A cornea punch has two hand-held carriers, and each slides on four of these pins into the same base. That makes eight per kit and 240,000 a year.

- Held end: a blind hole in nylon, 1.55 mm (+0.025/-0.04) across and 4.8 mm deep. The pin must stay in when the carrier is lifted.
- Sliding end: a slot 1.7 mm wide and 8 mm deep in nylon, with a 2.5 mm chamfered mouth.
- Heights from the slot's mouth: when the blade first touches tissue, the carrier's face is 4.4 mm above, and the pin's full diameter must fill the slot. The faces come as close as 2.5 mm. The table is 15 mm below.
- Bending: 125 N·mm at the carrier's face.
- Wet use, gas sterilised.

One diameter serves both ends. At 1.6 mm the pin is 0.025 to 0.09 mm tight in its hole and has 0.10 mm of play across the slot. It can therefore be ground centreless from end to end, which suits 240,000 a year.

The pin is 18 mm long: 4.8 mm held and 13.2 mm free. At first touch it needs 4.4 + 8 = 12.4 mm of free length, plus 0.6 mm for its rounded nose. At the closest approach it reaches 10.7 mm below the mouth, clear of the table.

The nose finds the chamfered mouth by hand. A 0.2 mm chamfer at the other end leads it into the nylon.

Bending gives 125 / 0.40 mm³ = 310 MPa, which drawn stainless 304 wire bears. It also resists wet tissue.

The model, in CadQuery:

```python
"""Guide pin. Round at the free end, with a lead-in at the end that is pressed in."""

import cadquery as cq

PIN_D = 1.6
PIN_L, PIN_NOSE, PIN_LEAD = 18, 0.6, 0.2

result = (
    cq.Workplane("XY")
    .circle(PIN_D / 2)
    .extrude(PIN_L)
    .faces("<Z")
    .edges()
    .fillet(PIN_NOSE)
    .faces(">Z")
    .edges()
    .chamfer(PIN_LEAD)
)
```
